A 12 V circuit board sits close above a steel floor, and its lowest pins and screw heads come within 0.6 mm of the steel. Something must keep them from shorting to it. Sizes are in mm from the card's midline and front face.

- The flat floor is 410 wide and runs from y 2 to y 429.7. The board starts at y 6.
- Up to y 52, brackets stand on the floor outside x ±198.4.
- Supports 4.2 across rise through the part at (0,99), (-45,311), (±73.5,80), (±171.5,80), (-195,139), (-195,337), (195,149), (195,325), (-193,406), (179,406), and at y 418 on x -149, -125, -73, -9, 55, 107, 131.
- It must stay put while the board slides 17 over it.
- Rated V-0; air up to 55 °C.
- 4,000 a year.

A film does this in the least height. I choose V-0 polycarbonate, 0.25 mm thick, which leaves 0.35 mm under the lowest pin. It is stuck down, so the board can't drag it along.

The outline is 408 mm wide, 1 mm inside the floor's edges, and narrows to 394 mm in front of y 54 to clear the brackets by 1.4 mm. It runs from the board's front edge at y 6 to y 429, just short of the floor's rear bend.

The 19 holes are 7 mm across. That leaves 1.4 mm round each support, so a film laid by hand needn't be placed exactly. The narrowest strip between a hole and the edge is 5.5 mm, wide enough to peel and handle without tearing. A steel-rule die cuts outline and holes in one stroke and costs little for a sheet this large.

The part in CadQuery (millimetres):

```python
"""Insulator."""

import cadquery as cq

TRAY_HALF, TRAY_L = 205, 430
FILM_T = 0.25
BOARD_FRONT = 6
BOARD_NECK = 197
NECK_Y = 54
BOARD_SCREWS = [(0, 99), (-45, 311)] + [(x, 80) for x in (-171.5, -73.5, 73.5, 171.5)]
RAIL_X = 202
FEET = {-1: (139, 337), 1: (149, 325)}
FOOT_HOLE = 7
REAR_Y = 396
PILLAR_X = [-169 + 64 * i for i in range(6)]
BAY_X = [(a + b) / 2 for a, b in zip(PILLAR_X, PILLAR_X[1:])]
GUIDE_X = (BAY_X[0], BAY_X[4])
REAR_SCREWS = [(x, 22) for x in BAY_X[1:4] + [g + d for g in GUIDE_X for d in (-12, 12)]]
POSTS = [(-193, 10), (179, 10)]
FOOT_SCREWS = [(side * (RAIL_X - FOOT_HOLE), y) for side in FEET for y in FEET[side]]
STANDOFFS = BOARD_SCREWS + FOOT_SCREWS + [(x, REAR_Y + y) for x, y in REAR_SCREWS + POSTS]


def both_sides(right):
    """An outline from its right half."""
    return right + [(-x, y) for x, y in reversed(right)]


FILM_PLAN = both_sides([(BOARD_NECK, BOARD_FRONT), (BOARD_NECK, NECK_Y), (TRAY_HALF - 1, NECK_Y), (TRAY_HALF - 1, TRAY_L - 1)])
FILM_CORNER_R = 2
FILM_HOLE = 7

result = (
    cq.Workplane("XY")
    .polyline(FILM_PLAN)
    .close()
    .extrude(FILM_T)
    .edges("|Z")
    .fillet(FILM_CORNER_R)
    .faces(">Z")
    .workplane(origin=(0, 0, 0))
    .pushPoints(STANDOFFS)
    .hole(FILM_HOLE)
)
```
